Two servo motors of 6.5 kg, each 110 mm square with a 95 mm pilot and four M8 screws on a 130 mm circle, drive a robot's wrist through spur gears, and this part holds them on the elbow housing and closes the grease room. Seen from the motors' side and measured in its own plane from the forearm's axis, the motors' axes lie at (±56, 0) mm, and each pinion meshes with a gear at (±20, 0) whose centre distance may close by no more than 0.2 mm. The housing's rear face, 244 by 152 mm, has M6 threads at (±76, ±63) and (0, ±66) and 6 mm dowels at (-35, -65) and (35, 65); tooth forces reach 460 N, and 400 are needed a year.

Gear centres are what this plate is for. Both 95 mm bores, the dowel holes and the threads are made in one clamping, so their distances depend on one machine and not on refixturing. That suits milling from 6061-T6 plate, which is also light.

The plate is 240 by 150 mm with 36 mm corners, which roughly follows the housing's face. It is 18 mm thick: the motors' M8 screws need about 13 mm of thread in aluminium, and 17 mm of metal remains between the two bores.

The six M6 holes are counterbored 11 mm wide and 6.5 deep, so the heads lie below the surface. They sit just outside the motors' flanges; the outer four clear them by 2.5 mm, so the plate can be screwed down before or after the motors. Two reamed dowel holes, 6.05 mm, set its place on the housing.

The model, in build123d:

```python
"""Motor plate. z = 0 lies on the housing, and the motors sit on the other face. PLATE_DOWELS are as seen from the housing, so their second coordinate changes sign in the plate."""

import math
from dataclasses import dataclass
from build123d import *

PITCH = {3: 0.5, 4: 0.7, 5: 0.8, 6: 1, 8: 1.25, 10: 1.5, 12: 1.75, 16: 2, 20: 2.5}
TAP_DRILL = {3: 2.5, 4: 3.3, 5: 4.2, 6: 5, 8: 6.8, 10: 8.5, 12: 10.2, 16: 14, 20: 17.5}
CLEAR = {3: 3.4, 4: 4.5, 5: 5.5, 6: 6.6, 8: 9, 10: 11, 12: 13.5, 16: 17.5, 20: 22}
ADD, CUT = Mode.ADD, Mode.SUBTRACT


def way(axis):
    return Vector(*[int(axis[0] + "1") * (axis[1] == k) for k in "XYZ"])


def point(axis, level, spot=(0, 0)):
    """The point at that level along the axis; a spot holds the two other coordinates, in the order x, y, z."""
    k = "XYZ".index(axis[-1])
    return Vector(*spot[:k], level, *spot[k:])


def on(axis, level, spot=(0, 0), turn=0):
    """A place whose z points along the axis."""
    return Plane(point(axis, level, spot), (0, 1, 0) if axis[1] == "X" else (1, 0, 0), way(axis)).location * Rot(0, 0, turn)


def polar(r, angle, centre=(0, 0)):
    return centre[0] + r * math.cos(math.radians(angle)), centre[1] + r * math.sin(math.radians(angle))


def ring(d, angles, centre=(0, 0), start=0):
    """Spots on a bolt circle: a count, evenly spaced, or a list of angles."""
    angles = [360 * k / angles for k in range(angles)] if isinstance(angles, int) else angles
    return tuple(polar(d / 2, start + a, centre) for a in angles)


def four(u, v, centre=(0, 0)):
    return tuple((centre[0] + a * u, centre[1] + b * v) for a, b in ((1, 1), (-1, 1), (-1, -1), (1, -1)))


def outline(corners):
    """A sketch through corners (u, v) or (u, v, radius)."""
    ends, edges = [], []
    for k, c in enumerate(corners):
        a, p, b = (Vector(*q[:2]) for q in (corners[k - 1], c, corners[(k + 1) % len(corners)]))
        if len(c) < 3 or not c[2]:
            ends.append((p, p))
            continue
        back, ahead = (a - p).normalized(), (b - p).normalized()
        half = math.acos(back.dot(ahead)) / 2
        ends.append((p + back * (c[2] / math.tan(half)), p + ahead * (c[2] / math.tan(half))))
        edges.append(Edge.make_three_point_arc(ends[-1][0], p + (back + ahead).normalized() * (c[2] / math.sin(half) - c[2]), ends[-1][1]))
    edges += [Edge.make_line(a[1], b[0]) for a, b in zip(ends, ends[1:] + ends[:1]) if (a[1] - b[0]).length > 1e-6]
    return Face(Wire.combine(edges, 1e-5)[0])


def rect(u0, u1, v0, v1, r=0):
    return outline([(u0, v0, r), (u1, v0, r), (u1, v1, r), (u0, v1, r)])


def laid_at(sketch, axis, level):
    """The sketch moved to that level; its u and v become a spot's two coordinates."""
    return {"X": Plane.YZ.offset(level), "Y": Plane.XZ.offset(-level), "Z": Plane.XY.offset(level)}[axis[-1]] * sketch


def pad(sketch, axis, start, end, taper=0, mode=ADD):
    """Extrudes a sketch from one level to another; with taper it narrows on the way."""
    face, along = laid_at(sketch, axis, start), point(axis, end - start)
    face = face if face.normal_at().dot(along) > 0 else -face
    return extrude(face, along.length, dir=along.normalized(), taper=taper, mode=mode)


def plug(profile, place):
    return Solid.revolve(Plane.XZ * outline(profile), 360, Axis.Z).moved(place)


@dataclass(frozen=True)
class Holes:
    """Drilled holes in the face that looks along axis. thread: tapped so deep; sink: a counterbore's diameter and depth; over: metal that stands above the face."""
    axis: str
    level: float
    spots: tuple
    d: float
    depth: float
    thread: float = 0
    through: bool = False
    sink: tuple = None
    ream: bool = False
    over: float = 0

    def solids(self):
        r = (TAP_DRILL[self.d] if self.thread else self.d) / 2
        steps = [(0, self.over), (self.sink[0] / 2, self.over), (self.sink[0] / 2, -self.sink[1]), (self.d / 2, -self.sink[1])] if self.sink else [(0, self.over), (self.d / 2, self.over)]
        if 0 < self.thread < self.depth:
            steps += [(self.d / 2, -self.thread), (r, -self.thread)]
        r = self.d / 2 if self.thread >= self.depth else r
        steps += [(r, -self.depth), (0, -self.depth - (0 if self.through else r * math.tan(math.radians(20))))]
        return [plug(steps, on(self.axis, self.level, s)) for s in self.spots]

    def threads(self, pitch=None):
        return [{"male": False, "d": self.d, "pitch": pitch or PITCH[self.d], "from": list(point(self.axis, self.level, s)), "to": list(point(self.axis, self.level, s) - way(self.axis) * self.thread)} for s in self.spots]


def tapped(axis, level, spots, size, thread, through=0, **more):
    return Holes(axis, level, tuple(spots), size, through or thread + 3 * PITCH[size], thread, bool(through), **more)


def clear(axis, level, spots, size, depth, **more):
    return Holes(axis, level, tuple(spots), CLEAR[size], depth, through=True, **more)


@dataclass(frozen=True)
class Seat:
    """A round recess from level, depth deep. cored: the hole that is there before; fit: finished to H7; lead: its chamfer; boss: what stays standing in its middle."""
    axis: str
    level: float
    spot: tuple
    d: float
    depth: float
    cored: float = 0
    fit: bool = False
    lead: float = 0
    boss: float = 0

    def solids(self):
        r, b, c = self.d / 2, self.boss / 2, self.lead
        if b:
            return [plug([(b - c, 0), (r, 0), (r, -self.depth), (b, -self.depth), *([(b, -c)] if c else [])], on(self.axis, self.level, self.spot))]
        return [plug([(0, 0), (r + c, 0), *([(r, -c)] if c else []), (r, -self.depth), (0, -self.depth)], on(self.axis, self.level, self.spot))]


def machine(*features):
    for feature in features:
        add(feature.solids(), mode=CUT, clean=False)


@dataclass(frozen=True)
class Motor:
    """An AC servo with brake and absolute encoder; flange, pilot and shaft have the standard sizes. Its flange face is z = 0, and its shaft points to +z."""
    name: str
    side: float
    pilot: float
    bolts: float
    screw: int
    flange: float
    length: float
    shaft: int
    collar: int
    key: float
    reach: float
    end_screw: int
    kg: float
    lead: float
    shoulder, seal = 5, 7

    @property
    def seal_d(self):
        return {40: 55, 30: 42, 25: 35}[self.collar]

    @property
    def holes(self):
        return clear("+Z", 0, ring(self.bolts, 4, start=45), self.screw, self.flange)

    @property
    def shaft_thread(self):
        return tapped("+Z", self.reach, [(0, 0)], self.end_screw, 3 * self.end_screw)

    @property
    def levels(self):
        """Where the stator housing, the brake housing and the encoder cap end."""
        return -round(0.62 * self.length), -round(0.86 * self.length), -self.length

    @property
    def plugs(self):
        """The mouths of the power and brake plug and of the encoder plug; both open to -y."""
        return Vector(self.side * 5 / 8 + 6, -44, self.levels[0] - self.side / 7), Vector(self.side / 4 + 12, -30, self.levels[1] - 13)


SERVO = "FKM shaft oil seal, thermal protector, 24 V brake, absolute encoder"
W_MOTOR = Motor(f"AC servo motor 200 V 1.2 kW 4 Nm 110 mm, to 5000 rpm, {SERVO}", 110, 95, 130, 8, 12, 185, 19, 25, 40, 55, 6, 6.5, 10)
MOTOR_PLATE_T = 18
SHAFT_Y = 20
MODULE_W = 1.5
WRIST_TEETH = 24
W_MOTOR_Y = SHAFT_Y + MODULE_W * WRIST_TEETH
PLATE_SCREWS = four(76, 63) + ((0, 66), (0, -66))
PLATE_DOWELS = ((-35, 65), (35, -65))


def plate(sketch, thickness, *features):
    with BuildPart() as piece:
        pad(sketch, "Z", 0, thickness)
        machine(*features)
    return piece.part


W_MOTOR_SPOTS = ((W_MOTOR_Y, 0), (-W_MOTOR_Y, 0))
MOTOR_PLATE_CUTS = [*[Seat("+Z", MOTOR_PLATE_T, s, W_MOTOR.pilot, MOTOR_PLATE_T, fit=True, lead=0.5) for s in W_MOTOR_SPOTS],
                    tapped("+Z", MOTOR_PLATE_T, [p for s in W_MOTOR_SPOTS for p in ring(W_MOTOR.bolts, 4, s, 45)], 8, MOTOR_PLATE_T, through=MOTOR_PLATE_T),
                    clear("+Z", MOTOR_PLATE_T, PLATE_SCREWS, 6, MOTOR_PLATE_T, sink=(11, 6.5)),
                    Holes("+Z", MOTOR_PLATE_T, tuple((y, -z) for y, z in PLATE_DOWELS), 6.05, MOTOR_PLATE_T, through=True, ream=True)]


def motor_plate_outline():
    return rect(-120, 120, -75, 75, 36)


result = plate(motor_plate_outline(), MOTOR_PLATE_T, *MOTOR_PLATE_CUTS)
```
